Inside a surgical instrument, a small winch pulls one 0.5 mm rope while it pays out another, and this is its lower half with the axle. Heights count from the floor on which the winch stands: two bearings of 5 mm bore and 5 mm width lie below it, with outer faces at 0 and 24 mm down, and the ropes leave at 3.3 mm and 5.4 mm up, the lower one from this piece with a ball of up to 1.3 mm at its end. The upper half begins at 4 mm, has an 8 mm drum and a 5 mm centring bore, is clamped by an M3 screw from above, and is first turned against this piece to tighten the ropes; the pull reaches 145 N, and 24 are used in a year.

Axle, flange and drum are all round, so I turn them as one piece. Free-cutting brass takes the fine holes and the thread well.

The axle is a plain 5 mm journal, 24 mm long, through both bearings. The worst pull, 145 N at 5.4 mm, acts 7.9 mm above the middle of the upper bearing and bends the axle there with 93 MPa.

A small step keeps the 11 mm flange off the bearing's outer ring. Above the flange is the 8 mm drum for the lower rope, to match the upper half. The rope goes down through a 0.7 mm hole in the flange, and its ball sits in a pocket underneath.

A pilot of 4.96 mm centres the upper half, and an M3 thread in it takes the clamping screw. The axle's lower end has a slot, so a screwdriver can hold this half still while the other is turned.

CAD program (build123d, mm):

```python
"""Capstan. The lower drum, for one strand. A screwdriver holds it from below while its head is turned to tighten the other strand."""

from build123d import *

EDGE = 0.3
SLIP = 0.04  # a pilot or a bonded seat is so much under its hole
SNUG = 0.01
PITCH = {2: 0.4, 2.5: 0.45, 3: 0.5, 4: 0.7, 5: 0.8, 6: 1, 8: 1.25}
BEARINGS = {  # bore, outside, width, grams
    "MR105": (5, 10, 4, 1.2), "685": (5, 11, 5, 1.9), "618-8": (8, 16, 4, 3), "6700": (10, 15, 4, 1.9), "6801": (12, 21, 5, 6), "63801": (12, 21, 7, 8.5), "6702": (15, 21, 4, 3.6), "6802": (15, 24, 5, 7),
    "6704": (20, 27, 4, 6), "6804": (20, 32, 7, 18), "F6804": (20, 32, 7, 20), "NKI 20": (20, 32, 16, 49), "6710": (50, 62, 6, 34), "CRB 25": (25, 41, 8, 50), "CRB 60": (60, 90, 13, 300),
}
JOURNALS = {kind: bore + min(SNUG, bore / 1000) for kind, (bore, *_) in BEARINGS.items()}  # miniature bearings take less
JOURNALS["6704"] = BEARINGS["6704"][0] - SLIP  # this one is bonded with retaining compound, not pressed
SPIGOT_AT = 60
ROPE_HOLE = 0.7
BASE_FLOOR = 84
CAPSTAN_D = 8
CAPSTAN_SPLIT = 4
UP, DOWN = (Align.CENTER, Align.CENTER, Align.MIN), (Align.CENTER, Align.CENTER, Align.MAX)
CUT = Mode.SUBTRACT


def half_section(start, outside, inside=(), edge=EDGE):
    """The section of a turned piece: from start, each (diameter, end) of the outside and of the bore, with the outer corners chamfered."""
    def steps(rows):
        return [(d / 2, z) for (d, end), begin in zip(rows, [start, *(z for _, z in rows)]) for z in (begin, end)]
    corners = steps(outside) + steps(inside or [(0, outside[-1][1])])[::-1]
    corners = [Vector(p) for p, q in zip(corners, corners[-1:] + corners) if p != q]
    points = []
    for before, at, after in zip(corners[-1:] + corners, corners, corners[1:] + corners[:1]):
        size = min(edge, (at - before).length / 3, (after - at).length / 3)
        if at.X > 0 and size > 0.1 and (at - before).cross(after - at).Z > 0:
            points += [at + (before - at).normalized() * size, at + (after - at).normalized() * size]
        else:
            points.append(at)
    with BuildSketch(Plane.XZ) as sketch:
        Polygon(*points, align=None)
    return sketch.sketch


def tapped(size, depth=None, through=None):
    """A tapped hole down from each active location: blind with its pilot drilled three pitches deeper, or through a wall."""
    Cylinder(size / 2, through or depth, align=DOWN, mode=CUT)
    if depth:
        Cylinder((size - PITCH[size]) / 2, depth + 3 * PITCH[size], align=DOWN, mode=CUT)


def drilled(d, depth):
    Cylinder(d / 2, depth, align=DOWN, mode=CUT)


def facing(at, normal):
    """A location whose z points out of a face."""
    return Location(Plane(origin=at, z_dir=normal))


CAPSTAN_FLANGE, CAPSTAN_PILOT, CAPSTAN_SLOT = CAPSTAN_D + 3, (5, CAPSTAN_SPLIT + 2), (1.2, 1.5)
STRAND_HOLE = (CAPSTAN_D + ROPE_HOLE + 0.2) / 2
ROPE_BALL, BALL_SEAT = (1.3, 1.2), facing((STRAND_HOLE, 0, 0.3), (0, 0, -1))  # the pocket for a strand's ball

end = SPIGOT_AT - BASE_FLOOR
with BuildPart() as capstan:
    revolve(half_section(end, [(JOURNALS["685"], 0), (6.5, 0.3), (CAPSTAN_FLANGE, 2.3), (CAPSTAN_D, CAPSTAN_SPLIT), (CAPSTAN_PILOT[0] - SLIP, CAPSTAN_PILOT[1])], edge=0.2), axis=Axis.Z)
    with Locations((0, 0, CAPSTAN_PILOT[1])):
        tapped(3, 6)
    with Locations((STRAND_HOLE, 0, 2.3)):
        drilled(ROPE_HOLE, 0.8)
    with Locations(BALL_SEAT):
        drilled(*ROPE_BALL)
    with Locations((0, 0, end)):
        Box(CAPSTAN_SLOT[0], 8, CAPSTAN_SLOT[1], align=UP, mode=CUT)

result = capstan.part
```
